Background: the tailstock of a gear hobbing machine presses a live centre down on the work. This cap closes the lower end of the centre's bearing housing. All heights are from the housing's lower face.

- Housing: 104 mm across its flats, bore 67.98 mm.
- Lower bearing: 40 x 68 x 15 mm, its face 5 mm up inside the bore. The cap holds the outer ring, which is open to 61.6 mm at that face; inner ring, balls and cage turn freely.
- Spindle: 48 mm across, passes through and ends 11 mm below the face. A radial hole, 5 mm across and 6 mm deep, lies 5 mm below the face.
- The centre's flange, 92 mm across, turns with the spindle, its top 11 mm below the face.
- To change the centre, the spindle must be held still from outside.
- Up to 800 rpm; thrust goes upward, away from the cap.
- Dry chips and dust, no coolant.
- 60 a year.

Only 11 mm lies between the housing and a turning flange, and the cap has to seal, hold a bearing and lock the spindle within it. It is a plain turned part from C45 hollow bar.

The flange is 100 mm across and 10 mm thick, which leaves 1 mm to the live centre. Screw heads must not stand out there, so four M5 screws on an 84 mm circle are sunk 5.5 mm. They are enough, because the thrust on the work goes up into the housing.

A spigot 67.9 mm across clamps the outer ring. It is opened to 61 mm inside, so it touches neither cage nor inner ring. At 5 mm long it would only just meet the outer ring and not clamp it: a bearing may be up to 0.12 mm narrower than its nominal 15 mm, and the ring then lies loose by at least as much. So the spigot is made 5.5 mm long and faced off at assembly, until the flange stands 0.02 to 0.05 mm off the housing before the screws are tightened. Its end has chamfers of 1 mm, so that its edges are still broken after facing.

The spindle passes with 0.3 mm all round over 12 mm of length. Nothing rubs at 800 rpm, and dust would have to climb through the gap.

A 5 mm radial hole at half the flange's thickness meets the one in the spindle. A pin through both holds the spindle while the centre is unscrewed. The hole also lets dust into the gap, with only 4 mm of it left above, so it must be closed with a plastic plug, at most 20 mm long, while the machine runs. The model does not include this plug yet.

CAD program (CadQuery, mm):

```python
"""Centre cap, the right way up. Heights count from the machine's floor: the housing's lower face is at z = 1350."""

import cadquery as cq

CLEARANCE = {4: 4.5, 5: 5.5, 6: 6.6, 8: 9, 10: 11, 12: 13.5, 16: 17.5}
COUNTERBORE = {4: 8, 5: 10, 6: 11, 8: 15, 10: 18, 12: 20, 16: 26}

QUILL_HOUSING = (1350, 1560)
QUILL_BEARING = (40, 68, 15, 17)
QUILL_BEARINGS_AT = (1355, 1430)
QUILL_NOSE = (48, 1339)
CENTRE_CAP_SCREWS = (5, 84, 4, 5.5)  # size, circle, count, depth of the counterbore
CENTRE_CAP = 100
CENTRE_CAP_SPARE = 0.5  # on the spigot's length, to be faced off at assembly until it clamps the outer ring
CENTRE_HOLD = (5, 32)  # a pin through the cap holds the spindle against it

low = QUILL_NOSE[1] + 1
spigot = QUILL_BEARINGS_AT[0] - QUILL_HOUSING[0] + CENTRE_CAP_SPARE

# flange and spigot, with the stepped bore
cap = (
    cq.Workplane("XY", origin=(0, 0, low))
    .circle(CENTRE_CAP / 2)
    .extrude(QUILL_HOUSING[0] - low)
    .edges("%CIRCLE")
    .chamfer(0.5)
    .faces(">Z")
    .workplane()
    .circle((QUILL_BEARING[1] - 0.1) / 2)
    .extrude(spigot)
    .faces(">Z")
    .workplane()
    .cboreHole(QUILL_NOSE[0] + 0.6, 61, spigot - 2)
)
cap = cap.faces(">Z").edges().chamfer(0.5 + CENTRE_CAP_SPARE)
cap = cap.edges(cq.selectors.RadiusNthSelector(0)).chamfer(0.5)

# pin hole
pin = (
    cq.Workplane("XZ", origin=(0, CENTRE_CAP / 2, QUILL_NOSE[1] + 6))
    .circle(CENTRE_HOLD[0] / 2)
    .extrude(CENTRE_HOLD[1])
)
cap = cap.cut(pin)

# screw holes, counterbored from below
d, circle, count, sink = CENTRE_CAP_SCREWS
cap = (
    cap.faces("<Z")
    .workplane(origin=(0, 0, low))
    .polarArray(circle / 2, 45, 360, count)
    .cboreHole(CLEARANCE[d], COUNTERBORE[d], sink)
)

result = cap
```
